- Rear half of a touch screen's housing on a robot's chest.
- Datum: the display's centre, and its rear face.
- Display: 356 x 202 x 10 mm, held in the front frame. That frame is 387 x 231 mm, centred 1 mm low, with M3 inserts at 372 x 200 mm about its own centre. This part must trap the display.
- Behind the display: a board 6 mm high, and the cable of a small camera. The camera itself sits in the front frame, above the display's edge, 107 mm above centre.
- Mounting: four M4 on a 100 mm square, centred 30 mm up, against a flat on the body 24 mm behind the display's front. Cables with plugs pass in the middle of the square.
- Two speakers, 40 mm across and 5.5 mm thick, must sound to the rear at the lower sides.
- Load: 100 N on a lower corner of the frame, 172 mm beside the display's centre and 105.5 mm below it.
- 150 a year; indoor, visible.

The flat and the display leave 14 mm of depth. I mill the part from black ABS sheet in two set-ups: at this volume no mould is needed, and the colour goes right through.

A pocket of 340 x 188 mm, 11 mm deep, takes board, plugs and speakers. It is smaller than the display, so the rim overlaps it by 8 mm at the sides and 7 mm above and below and traps it. A notch at the top lets the camera's cable through the rim.

The floor is 3 mm thick, and the rim gives the stiffness. With 100 N at a corner, 122 mm outside the nearer mounting screws, the moment is 12.2 N m. Rim and floor together have a section modulus of about 1,970 mm³, so the stress is 6 MPa.

The frame's screws sit in 6 mm deep counterbores. A 25 mm hole passes the plugs, and four slots behind each speaker let the sound out.

CAD program (CadQuery, mm):

```python
"""Screen back. z = 0 is its outer face."""

import cadquery as cq

CLEAR = {1.6: 1.8, 2: 2.4, 2.5: 2.9, 3: 3.4, 4: 4.5, 5: 5.5, 6: 6.6, 8: 9, 10: 11}  # ISO 273 medium
COUNTERBORE = {1.6: 3.8, 3: 6.5, 4: 8}  # DIN 974; M1.6 for a pan head
SIDES = (-1, 1)
SCREEN_W, SCREEN_H, SCREEN_DROP, SCREEN_CORNER, SCREEN_BLEND = 387, 231, 1, 8, 3
SELFIE_Y = 107
SELFIE_BODY = (8, 7, 5)
BACK_T, BACK_FLOOR, BACK_ROOM, BEZEL_SCREWS = 14, 3, (340, 188), (372, 200)
BACK_SINK, GRILLE, GRILLE_PITCH = 6, (26, 3.2), 6  # counterbores and speaker slots
VESA, VESA_Y, SCREEN_HOLE = 100, 30, 25  # VESA 100
SPEAKER_AT = (140, -60)

SPEAKER_SLOTS = [(s * SPEAKER_AT[0], SPEAKER_AT[1] + (k - 1.5) * GRILLE_PITCH) for s in SIDES for k in range(4)]


def rounded_block(w, h, r, t, center):
    return cq.Workplane("XY", origin=center).rect(w, h).extrude(t).edges("|Z").fillet(r)


back = (
    rounded_block(SCREEN_W, SCREEN_H, SCREEN_CORNER, BACK_T, (0, -SCREEN_DROP, 0))
    .faces("<Z")
    .edges()
    .fillet(SCREEN_BLEND)
)

room = rounded_block(*BACK_ROOM, 10, BACK_T, (0, 0, BACK_FLOOR)).union(
    rounded_block(
        2 * SELFIE_BODY[0],
        2 * (SELFIE_Y + 3) - BACK_ROOM[1],
        6,
        BACK_T,
        (0, BACK_ROOM[1] / 2, BACK_FLOOR),
    )
)
grilles = cq.Workplane("XY").pushPoints(SPEAKER_SLOTS).slot2D(*GRILLE).extrude(BACK_FLOOR)

back = (
    back.cut(room)
    .cut(grilles)
    .faces("<Z")
    .workplane(origin=(0, VESA_Y, 0))
    .rarray(VESA, VESA, 2, 2)
    .hole(CLEAR[4])
    .faces("<Z")
    .workplane(origin=(0, VESA_Y, 0))
    .hole(SCREEN_HOLE)
    .faces("<Z")
    .workplane(origin=(0, -SCREEN_DROP, 0))
    .rarray(*BEZEL_SCREWS, 2, 2)
    .cboreHole(CLEAR[3], COUNTERBORE[3], BACK_SINK, BACK_T)
)

result = back
```
